- Holds a servo motor upright over its belt drive and lets the belt be tensioned.
- Datum: the motor's axis, with x pointing away from the driven pulley, which lies 8° off that line.
- Motor: 130 mm square flange, 110 mm pilot 5 mm high, four M8 screws on a 145 mm circle. It stands on top, shaft down.
- The pulley on the shaft is 63 mm across and must pass through.
- Two steel risers, 20 mm wide, support the plate along y = ±78, from x = −70 to 80.
- The motor must shift 6 mm each way along x.
- A plate stands across the risers' ends at x = 80. An M6 screw through it, 7.5 mm above the risers, does the pulling.
- Belt pull up to 1,000 N.
- 120 a year, indoors.

The plate bridges the risers, so it is 176 mm wide, out to their outer faces. It is 140 mm long, which leaves 10 mm to the end plate for the 6 mm of shift.

I make it 15 mm thick. That puts the pulling screw at mid-thickness, and the M6 thread runs from the edge into the motor's bore, nearly 15 mm long. The four motor screws get M8 threads in the plate, as nothing can be reached from below once the belt is on.

The bore is 110.3 mm. The pilot drops in easily, and a belt drive doesn't need it closer. The pulley passes with plenty of room.

Four slots for M10 screws lie at x = ±50 over the risers, 11 mm wide with 6 mm of travel each way. At y = ±78 their washers clear the motor's flange by 3 mm.

Outline and slots are laser-cut. Bore and motor threads are then machined in one set-up, so that they agree.

CAD program (CadQuery, mm):

```python
"""Lift motor plate."""

import cadquery as cq

CLEAR = {3: 3.4, 4: 4.5, 5: 5.5, 6: 6.6, 8: 9, 10: 11, 12: 13.5, 16: 17.5}
PILOT_PLAY = 0.3  # round the pilots of motors that drive belts
PLATE_T = 20
SERVO_130 = {"pilot": 110, "pcd": 145, "screw": 8}
STAND_L = 140
STAND_T = 15
STAND_SCREW_X = 50
STAND_TRAVEL = 6
RISER_Y = 78
STAND_W = 2 * RISER_Y + PLATE_T

plate = (
    cq.Workplane("XY")
    .box(STAND_L, STAND_W, STAND_T, centered=(True, True, False))
    .edges("|Z")
    .fillet(3)
    .faces(">Z")
    .workplane(origin=(0, 0, STAND_T))
    .hole(SERVO_130["pilot"] + PILOT_PLAY)
    .polarArray(SERVO_130["pcd"] / 2, 45, 360, 4)
    .hole(SERVO_130["screw"])
    .rarray(2 * STAND_SCREW_X, 2 * RISER_Y, 2, 2)
    .slot2D(2 * STAND_TRAVEL + CLEAR[10], CLEAR[10])
    .cutThruAll()
    .faces(">X")
    .workplane(origin=(STAND_L / 2, 0, STAND_T / 2))
    .hole(6, STAND_L / 2)
)

result = plate
```
